- Two of these, one at each side, hold a glass guard pane against the inside of an oven door's skin. 2,000 a year.
- Datum: the upright centre line of the window, and height off the skin.
- The window's edge is at 112.5. Nothing may show inside it.
- The pane weighs 0.7 kg and sits in a rubber channel. The two together are 7 thick and 286 high, and end at 124.
- Two M4 studs stand on the skin at 143, 55 above and below the middle. Each is 8 long, with a foot 5.5 across and 0.7 high.
- Room: 20 off the skin, and 140 above and below the middle.
- The rubber settles with age, and the pane must not rattle when the door is slammed.
- Warm: allow 120 °C.

Because the rubber settles, the clip has to follow it, so it is a spring. I cut it from 0.8 mm 301 strip in spring temper, 200 long to spread its grip along the pane.

The foot lies on the skin. A 45° step rises just outside the channel, and an 11 mm lip reaches back over the rubber to 114, just outside the window.

Free, the lip stands 6.5 off the skin, 0.5 less than the rubber's top. Even if the rubber gave nothing, bending over the 14 mm from nut to channel would cause 3 x 190,000 x 0.8 x 0.5 / (2 x 14²) = 580 MPa. Spring strip stands that; mild steel would stay bent. So hard a strip cracks in a tight fold, hence bends of R3.5.

The holes are 6 across and pass over the studs' feet. At 0.8 the strip is just thicker than those, so the nuts clamp the clip.

The model, in OpenSCAD:

```openscad
// Guard clip. A spring strip, drawn free from the line of its studs; it follows the packing as that settles.

$fn = 96;
eps = 0.01;

RELIEF = 1;
CORNER_R = 2;
CLIP_STUD = [4, 8, 5.5, 0.7];  // ISO 13918 PT: thread, length, flange and its height
SEAM = 0.5;
GUARD_W = 245;
GUARD_T = 4;
PACKING = 1.5;
CLIP_L = 200;
CLIP_T = 0.8;
CLIP_R = 3.5;  // inner radius of the bends
CLIP_LAP = 11;
CLIP_FOOT = 22;
CLIP_STUD_X = 143;
CLIP_STUD_Z = 55;
CLIP_SQUEEZE = 0.5;

step = GUARD_W / 2 + PACKING + RELIEF - CLIP_STUD_X;
under = GUARD_T + 2 * PACKING - CLIP_SQUEEZE;
left = step - CLIP_LAP;
right = step + under + CLIP_FOOT;

function arc(c, r, from, to, n = $fn / 8) =
    [for (i = [0 : n]) let (a = from + (to - from) * i / n) c + r * [cos(a), sin(a)]];

// The strip's section in x and z: lap, 45 degree slope and foot.
module section() {
    outer = CLIP_R + CLIP_T;
    upper = [step - CLIP_R * tan(22.5), under - CLIP_R];
    lower = [step + under + outer * tan(22.5), outer];
    polygon(concat(
        [[left - eps, under]],
        arc(upper, CLIP_R, 90, 45),
        arc(lower, outer, 225, 270),
        [[right + eps, 0], [right + eps, CLIP_T]],
        arc(lower, CLIP_R, 270, 225),
        arc(upper, outer, 45, 90),
        [[left - eps, under + CLIP_T]]
    ));
}

// The strip's outline from above, with its round corners.
module outline() {
    offset(r = CORNER_R) offset(delta = -CORNER_R)
        translate([left, -CLIP_L / 2]) square([right - left, CLIP_L]);
}

module clip() {
    difference() {
        intersection() {
            rotate([90, 0, 0])
                linear_extrude(CLIP_L + 2 * eps, center = true) section();
            translate([0, 0, -eps])
                linear_extrude(under + CLIP_T + 2 * eps) outline();
        }
        for (y = [-CLIP_STUD_Z, CLIP_STUD_Z])
            translate([0, y, -eps])
                cylinder(d = CLIP_STUD[2] + SEAM, h = CLIP_T + 2 * eps);
    }
}

clip();
```
